The rear wall of an oven case must let the finished chamber in, and hold the mains fittings beside it.

Positions are from the middle of the lower edge, seen from behind; x right, z up.
- Chamber with insulation: 600 mm wide, 583 mm high, middle at x = -75, underside at z = 43. It slides in from behind.
- Base: its rim stands inside, up to z = 40.
- Skins: 807 mm apart at the sides, and 655.5 mm up.
- Partition: a 20 mm flange joins the inner face from x = 245 to 265.
- Rear cover: about 5 kg, held by six 4.2 mm tapping screws at x = -388 and 238, z = 76, 336 and 596.
- Mains fittings, all at x = 331.5: M16 cord gland at z = 80, M11 breaker at z = 160, temperature limiter at z = 270.
- The limiter has M4 screws 40 mm to either side, a 22 mm dial 10 mm above its middle and an 8 mm reset button 20 mm below.
- Vacuum does not load this wall.
- Indoor use; 1,000 a year.

The chamber goes in complete, so the opening is sized by it: 610 x 588 mm. That leaves 5 mm at each side, 1 mm below and 4 mm above. The lower edge of the opening also stays 2 mm above the base's rim.

So large an opening leaves a strip of only 25.5 mm along the top and 23.5 mm at one side. Flanges 20 mm deep, folded inward along the top and both sides, stiffen these strips and give the skins a face to lap. The side flanges start 41 mm up, above the base's rim.

The wall is 2 mm DC01 steel, laser-cut and folded. Six 3.3 mm pilot holes, 8 mm outside the opening, take the cover's tapping screws directly.

Gland and breaker have holes of 16.3 and 11.3 mm. The limiter's dial and button each get 1 mm of clearance all round, so they are worked from outside without rubbing.

Powder coating follows welding.

CAD program (OpenSCAD, mm):

```openscad
// Back, lying flat with its outer face on z = 0: the brief's z is y here.
// Heights named _Z are from the floor, 70 below the lower edge; XC and XK are as seen from the front.

$fn = 96;

W = 810;
H = 657;
CASTOR_H = 70;
// outer sheet, end walls, spot-welded laps; each bends at one thickness
SKIN = 1.5;
WALL = 2;
LAP = 20;
BASE_RIM = 40;
DOOR_W = 660;
COLUMN_W = 147;
// middles of door and column
XC = (W - DOOR_W) / 2;
XK = (COLUMN_W - W) / 2;
REAR_HATCH = [610, 588];
REAR_Z = CASTOR_H + BASE_RIM + 2 + REAR_HATCH[1] / 2;
PILOT = 3.3;
REAR_SCREWS = [for (u = [-1, 1], v = [-1, 0, 1]) [u * (REAR_HATCH[0] / 2 + 8), v * 260]];
GLAND_Z = 150;
BREAKER_Z = 230;
LIMITER_Z = 340;
// places and diameters, on the back of the case
LIMITER_DIAL = [[0, 10], 22];
LIMITER_RESET = [[0, -20], 8];
LIMITER_SCREWS = [[-40, 0], [40, 0]];
eps = 0.01;

// A flange that leaves the sheet along the x axis and folds down.
module flange(length, depth, t, r) {
    rotate([90, 0, 90])
        linear_extrude(length, center = true) {
            translate([0, -r - t])
                intersection() {
                    difference() {
                        circle(r + t);
                        circle(r);
                    }
                    square(r + t);
                }
            translate([r, -depth])
                square([t, depth - r - t]);
            // root, sunk into the sheet
            translate([-eps, -t])
                square([eps, t]);
        }
}

// A flat plate on z = 0, with round corners.
module plate(w, h, t, r) {
    linear_extrude(t)
        offset(r)
            square([w - 2 * r, h - 2 * r], center = true);
}

// Holes through one wall, at points of the plane that lies on it.
module cut(points, d, depth = 20) {
    for (p = points)
        translate(p)
            cylinder(d = d, h = depth, center = true);
}

// Front or back of the case, with its origin on the lower edge; the base's rim stands where the side flanges end.
module end_wall() {
    w = W - 2 * SKIN - 4 * WALL;
    h = H - SKIN - 2 * WALL;
    bend = BASE_RIM + 1;

    difference() {
        translate([-w / 2, 0, -WALL])
            cube([w, h, WALL]);
        for (s = [-1, 1])
            translate([s * w / 2, 0, 0])
                cube([WALL, 2 * bend, 3 * WALL], center = true);
    }
    translate([0, h, 0])
        flange(w, LAP, WALL, WALL);
    for (s = [-1, 1])
        translate([s * w / 2, (h + bend) / 2, 0])
            rotate([0, 0, -90 * s])
                flange(h - bend, LAP, WALL, WALL);
}

difference() {
    end_wall();
    translate([-XC, REAR_Z - CASTOR_H, 0]) {
        translate([0, 0, -WALL - eps])
            plate(REAR_HATCH[0], REAR_HATCH[1], WALL + 2 * eps, 10);
        cut(REAR_SCREWS, PILOT);
    }
    translate([-XK, -CASTOR_H, 0]) {
        cut([[0, GLAND_Z]], 16.3);
        cut([[0, BREAKER_Z]], 11.3);
    }
    translate([-XK, LIMITER_Z - CASTOR_H, 0]) {
        cut(LIMITER_SCREWS, 4.5);
        for (hole = [LIMITER_DIAL, LIMITER_RESET])
            cut([hole[0]], hole[1] + 2);
    }
}
```
